Upper housing of a small servo; it also mounts the servo. Datum: middle of the seam with the body, x lengthwise, z up, mm.
- Body: 40 x 20, with an eight-sided lip 37.96 x 17.96, 1.5 high, and a 0.5 sealing cord round its foot. M2 threads at (±17.8, ±7.8).
- Output at x = -10: 6 shaft, bearing 13 across from z = 11 to 14.5, then a sealing ring of 0.8 cord.
- Bushes 3.5 across at x = 1 and 10, reaching z = 13.9; a pin reaches 14.2 at x = 1.
- Gears: 17.6 across at x = -10, up to z = 8.1; otherwise within 16 of width, up to 10.8.
- Host plate: top face at z = 5.5, cut-out 40.5 x 20.5, M4 fixings on 48 x 10.
- An arm and its screws sweep above z = 18.
- Loads at stall: 550 N on the bearing, 3.92 N m into the host.
- Dust, splashes; 1,500 a year.

Bearing, bushes and mounting must stay in line under 550 N, so I mill their seats and the tabs in one piece of 6061 and anodise it. A rebate fits the body's lip with 0.02 mm a side, and a groove 0.37 high squeezes the cord by a quarter.

Above the rebate the walls are 1.6 mm. Round the large gear they thin to 1.05, which leaves it 0.15 mm of air.

The bearing ends at z = 14.5, above the 13.55 shoulders, so a platform rises to 15.05 over it. A 1 mm boss on top makes room for the shaft seal's groove. The bearing seat is 12.99 for a press fit.

Two tabs, 2 thick and 18 wide, rest on the host plate and run into the case with 4 mm radii. Their 4.4 holes are slotted to the ends. Four corner recesses take the heads of the long M2 screws that reach down into the body.

The model, in CadQuery:

```python
"""Gear cover. The gear cover with its tabs, platform and boss. Origin: middle of the seam."""

import cadquery as cq
from math import sqrt

M2_CLEAR = 2.2
LEAD_IN, SMALL_LEAD_IN = 0.3, 0.2  # chamfer at seats and spigots, and on the smallest ones
EDGE = 0.1  # broken edge
CASE_L, CASE_W, CASE_R = 40, 20, 2
SEAM_Z, COVER_H = 27, 13.55
CASE_EDGE = 0.3
PLATFORM_R, PLATFORM_END, PLATFORM_H, PLATFORM_CORNER = 8.4, 15.2, 1.5, 1
BOSS_D, BOSS_H, TOP_FILLET = 13, 1, 0.5
SCREW_X, SCREW_Y = 17.8, 7.8
RECESS, RECESS_DEPTH, RECESS_R = 4.45, 1.5, 1.6
FLOOR_T = 0.8
TAB_SPAN, TAB_W, TAB_T, TAB_Z = 54.45, 18, 2, 5.5
TAB_CORNER, TAB_BLEND, TAB_EDGE, TAB_EDGE_FROM = 0.8, 4, 0.2, 22.3
MOUNT_L, MOUNT_W, MOUNT_D, MOUNT_SLOT = 48, 10, 4.4, 3
OUTPUT_X = -10
CENTRE_X, MOTOR_X = 1, 10
RIM_L, RIM_W, RIM_CUT = 38, 18, 5.3
LEDGE = 0.6
LIP_H = 1.5
CORNER_R = 3.2
OUTPUT_ROOM = 17.9
SEAM_GROOVE_W = 0.6
SEAM_GROOVE_H = 0.37
SHAFT_GROOVE_D = 7.3
SHAFT_GROOVE_H = 0.9
SHAFT_HOLE = 6.2
MOTOR_L = 24
MOTOR_GAP = 0.2
UPPER_WIDTH = 3.5
BEARING_D = 13
SEAT_D = BEARING_D - 0.01
RELIEF_D = 10
RELIEF_H = 0.2
SHIM_T = 0.2  # each shim is picked from 0.1 to 0.3, to set its axis's end play
OUTPUT_B = 4.5
FIRST_PINION_L = 2.9
THIRD_PINION_L = 7.1
BUSH_D = 3.5
FLANGE_T = 0.2
BUSH_SEAT_DEPTH = 3.3
GEAR_GAP = 0.3
END_PLAY = 0.1
DECK_T = 2.4
FIRST_Z = FLANGE_T
THIRD_Z = FIRST_Z + FIRST_PINION_L + SHIM_T
OUTPUT_Z = THIRD_Z - EDGE
GEARS_TOP = THIRD_Z + THIRD_PINION_L
CEILING = GEARS_TOP + END_PLAY + FLANGE_T
UPPER_Z = CEILING - EDGE
MOTOR_Z = FLOOR_T + MOTOR_GAP + MOTOR_L
DECK_Z = MOTOR_Z + DECK_T
DECK_PROUD = DECK_Z - SEAM_Z
ROOF = DECK_PROUD + CEILING  # above the seam
OUTPUT_ROOM_H = DECK_PROUD + OUTPUT_Z + OUTPUT_B + 2 * GEAR_GAP
SEAT_DEPTH = UPPER_Z + UPPER_WIDTH - CEILING
SEAT_STEPS = [(SEAT_D, SEAT_DEPTH), (RELIEF_D, SEAT_DEPTH + RELIEF_H), (SHAFT_GROOVE_D, SEAT_DEPTH + RELIEF_H + SHAFT_GROOVE_H)]
CORNERS = [(sx * SCREW_X, sy * SCREW_Y) for sy in (-1, 1) for sx in (-1, 1)]


def level(z, x=0):
    return cq.Workplane("XY", origin=(x, 0, z))


def rounds(part, d, z):
    """The circular edges of a diameter at a height."""
    return part.edges("%CIRCLE").filter(lambda e: abs(2 * e.radius() - d) < 1e-3 and abs(e.Center().z - z) < 1e-3)


def case_block(z, height):
    return level(z).rect(CASE_L, CASE_W).extrude(height).edges("|Z").fillet(CASE_R)


def rim(height, grow=0.0, corner=None):
    """The eight-sided block of the lips and rebates, grown all round."""
    return (
        level(0)
        .rect(RIM_L + 2 * grow, RIM_W + 2 * grow)
        .extrude(height)
        .edges("|Z")
        .chamfer(RIM_CUT + grow * (2 - sqrt(2)))
        .edges("|Z")
        .fillet(corner or CORNER_R + grow)
    )


def tab_blank():
    """Both tabs with the case between them."""
    return (
        level(TAB_Z)
        .rect(TAB_SPAN, TAB_W)
        .extrude(TAB_T)
        .edges("|Z")
        .fillet(TAB_CORNER)
        .union(case_block(TAB_Z, TAB_T))
        .edges("|Z")
        .filter(lambda e: abs(abs(e.Center().y) - TAB_W / 2) < 1e-3 and abs(e.Center().x) < CASE_L / 2)
        .fillet(TAB_BLEND)
    )


tabs = (
    tab_blank()
    .cut(level(TAB_Z).rarray(MOUNT_L, MOUNT_W, 2, 2).circle(MOUNT_D / 2).extrude(TAB_T))
    .cut(level(TAB_Z).rarray(TAB_SPAN, MOUNT_W, 2, 2).rect(TAB_SPAN - MOUNT_L, MOUNT_SLOT).extrude(TAB_T))
)

# the chamfer ends short of the wall
tab_roots = tabs.intersect(level(TAB_Z).rect(2 * TAB_EDGE_FROM, 2 * CASE_W).extrude(TAB_T)).cut(
    level(TAB_Z).rarray(MOUNT_L, MOUNT_W, 2, 2).circle(MOUNT_D / 2 + 2 * TAB_EDGE).extrude(TAB_T)
)

case = case_block(0, COVER_H - RECESS_DEPTH).faces("|Z").edges().chamfer(EDGE)

# the shoulders, between the screws' recesses
shoulder_z, shoulder_h = COVER_H - RECESS_DEPTH - EDGE, RECESS_DEPTH + EDGE
recesses = (
    level(shoulder_z)
    .rarray(CASE_L, CASE_W, 2, 2)
    .rect(2 * RECESS, 2 * RECESS)
    .extrude(shoulder_h)
    .edges("|Z")
    .fillet(RECESS_R)
)
shoulders = case_block(shoulder_z, shoulder_h).faces(">Z").edges().chamfer(CASE_EDGE).cut(recesses)

platform = (
    level(COVER_H)
    .moveTo(OUTPUT_X, -PLATFORM_R)
    .lineTo(PLATFORM_END, -PLATFORM_R)
    .lineTo(PLATFORM_END, PLATFORM_R)
    .lineTo(OUTPUT_X, PLATFORM_R)
    .threePointArc((OUTPUT_X - PLATFORM_R, 0), (OUTPUT_X, -PLATFORM_R))
    .close()
    .extrude(PLATFORM_H)
    .edges("|Z and >X")
    .fillet(PLATFORM_CORNER)
    .faces(">Z")
    .edges()
    .fillet(TOP_FILLET)
)
boss = (
    level(COVER_H + PLATFORM_H, OUTPUT_X)
    .circle(BOSS_D / 2)
    .extrude(BOSS_H)
    .faces(">Z")
    .edges()
    .fillet(TOP_FILLET)
)

cover = (
    tabs.faces(">Z")
    .edges()
    .chamfer(TAB_EDGE)
    .union(tab_roots)
    .union(case)
    .union(shoulders)
    .union(platform)
    .union(boss)
    .cut(rim(SEAM_GROOVE_H, SEAM_GROOVE_W))
    .cut(rim(LIP_H + EDGE))
    .cut(rim(ROOF, -LEDGE, CORNER_R))
    .cut(level(0, OUTPUT_X).circle(OUTPUT_ROOM / 2).extrude(OUTPUT_ROOM_H))
)
for d, depth in (*SEAT_STEPS, (SHAFT_HOLE, COVER_H)):
    cover = cover.cut(level(ROOF, OUTPUT_X).circle(d / 2).extrude(depth))
cover = cover.cut(level(ROOF).pushPoints([(CENTRE_X, 0), (MOTOR_X, 0)]).circle(BUSH_D / 2).extrude(BUSH_SEAT_DEPTH))
cover = rounds(cover, SEAT_D, ROOF).chamfer(LEAD_IN)
cover = rounds(cover, BUSH_D, ROOF).chamfer(SMALL_LEAD_IN)
cover = cover.cut(level(0).pushPoints(CORNERS).circle(M2_CLEAR / 2).extrude(COVER_H))

result = cover
```
